Sheet-metal covers over the chains of a press feeder must come off for service with one screw at each fixing point. This small part stands between the cover and the machine's side plate.

- Side plate: 15 mm thick, with two tapped M6 holes 24 mm apart. Their line lies 10 mm from the inside of the cover's top or bottom sheet.
- Cover: 1.5 mm steel, with one 6.6 mm hole midway between those two, 10 mm out from the plate. An M6 x 10 screw goes through it.
- The same part should serve above and below.
- Load: 150 N in any direction at the cover's screw.
- Oil drips on it all day.
- Quantity: 480 a year.

Both distances are 10 mm, so a 20 mm square bar with its holes on the middle lines fits above and below without a left and a right version. It is sawn from S235 bar to 40 mm, drilled and tapped in jigs, then tumbled and blackened.

Two 6.6 mm holes, 24 mm apart, take the screws into the side plate. Two screws also keep it from turning when the cover's screw is tightened. The M6 thread for the cover runs through between them at right angles, with 5.7 mm of steel to each hole. Being through, it needs no care with depth and can be used from either face.

The 150 N is small for M6 screws.

The model, in CadQuery:

```python
"""Cleat. The origin is the bar's middle; z points out from the side plate, and y is up."""

import cadquery as cq

CLEAR = {3: 3.2, 4: 4.5, 5: 5.5, 6: 6.6, 8: 9, 10: 11, 12: 12.5, 16: 16.4, 20: 20.4, 22: 22.4, 25: 25.4}
CLEAT, CLEAT_L, CLEAT_BOLTS = 20, 40, 24

cleat = (
    cq.Workplane("XY")
    .box(CLEAT_L, CLEAT, CLEAT)
    .faces(">Z")
    .workplane(centerOption="CenterOfBoundBox")
    .rarray(CLEAT_BOLTS, 1, 2, 1)
    .hole(CLEAR[6])
    .faces(">Y")
    .workplane(centerOption="CenterOfBoundBox")
    .hole(6)
)

result = cleat
```
